If the controller fails, an arm joint of our robot runs into its end stop at full speed. This pad takes the blow and is then thrown away. The same pad serves both ends of the shoulder and of the elbow.

It stands on a flat machined floor, z = 0, against the end of a cast rib 26 mm high. That end is a hollow of 11 mm radius, 5 mm deep, centred on a reamed 10 mm hole in the floor, at least 12 mm deep. A flat iron face strikes from the opposite side, covering z 6 to 26 at the shoulder and z 14 to 26 at the elbow.

Energy to absorb: about 790 J at the shoulder and 204 J at the elbow, within 8 mm of travel. The pad mustn't fall out in normal running. It sees dust and some oil. We need 3,200 a year.

With 790 J in 8 mm, the mean force is 790/0.008 = 99 kN. Rubber can't carry that in this space, and steel would hardly give. A solid aluminium cylinder that flattens for good can do it.

I turn it from 6063-T6 bar, which is soft and ductile. The body is 21.9 mm across, to lie in the 11 mm radius hollow with 0.1 mm of play, and 26 mm long, level with the rib. By estimate, flattening it by 8 mm takes about 850 J at the shoulder and 510 J at the elbow, where 12 mm of its length is struck instead of 20. The first leaves little margin, so a crush test must confirm it.

The blow goes through the body into the rib. The spigot only keeps the pad in place: it is 10.04 mm across and 12 long, a light press fit in the reamed hole. Chamfers of 0.8 mm start it in the hole and break the edges. With no direction to it, the pad can't be fitted wrongly.

CAD program (CadQuery, mm):

```python
"""Stop pad."""

import cadquery as cq

LEAD_IN = 0.8
PAD_D = 22
PAD_LENGTH = 26
PAD_PLAY = 0.1
PAD_SPIGOT = (10, 12)
PAD_GRIP = 0.04

pad_d = PAD_D - PAD_PLAY
spigot_d = PAD_SPIGOT[0] + PAD_GRIP

pad = cq.Workplane("XY").circle(pad_d / 2).extrude(PAD_LENGTH).faces("<Z or >Z").chamfer(LEAD_IN)
spigot = cq.Workplane("XY").circle(spigot_d / 2).extrude(-PAD_SPIGOT[1]).faces("<Z").chamfer(LEAD_IN)

result = pad.union(spigot)
```
